A small assembly machine stands on a steel cabinet, and this is its corner upright. Heights are from the floor.
- The machine's deck plate rests on its top end at 765 mm.
- A 4 mm foot plate closes its lower end, with its upper face at 62 mm.
- The 12 mm screw of a levelling foot rises on the leg's axis to 160 mm.
- Horizontal members meet two adjoining faces: 50 mm square at 740 mm, 50 wide and 100 high at 185 mm, 40 mm square at 85 mm (heights of their middles). The 50 mm ones lie flush with the leg's outer faces.
- 1.5 mm panels meet it between 235 and 715 mm. One leg also carries a light tray shelf near its top, and another the stop for the door's lock, 490 mm up.
- Load: 700 N downward, when the cabinet rocks on two legs.
- Dry workshop; 120 a year.

The foot's screw needs a clear core for the lowest 98 mm, so the leg is a tube. The flush 50 mm members make it 50 mm square. I use S235 tube with a 2 mm wall, sawn to 765 - 62 = 703 mm; it welds readily to rails and panels and is powder coated with the whole frame.

Strength does not set the wall. The section is about 374 mm², so 700 N gives 1.9 MPa. The wall has to take weld seams on two faces at three heights.

The ends are plain square cuts. The foot plate closes the lower one and the deck covers the upper one. There are no holes, so one piece serves all four corners, whichever way it is turned.

The model, in CadQuery:

```python
"""Cabinet leg."""

import cadquery as cq

DECK = 780  # top of the plate
PLATE_T = 15
CAB_TOP = DECK - PLATE_T
TUBE, TUBE_WALL, TUBE_R = 50, 2, 4
LEG_BOTTOM = 62


def square_tube(w, h, wall, r, length):
    """Tube along x about the origin, w along y and h along z."""
    bore = (
        cq.Workplane("XY")
        .box(length, w - 2 * wall, h - 2 * wall)
        .edges("|X")
        .fillet(r - wall)
    )
    return cq.Workplane("XY").box(length, w, h).edges("|X").fillet(r).cut(bore)


def make_cabinet_leg():
    return square_tube(TUBE, TUBE, TUBE_WALL, TUBE_R, CAB_TOP - LEG_BOTTOM)


result = make_cabinet_leg()
```
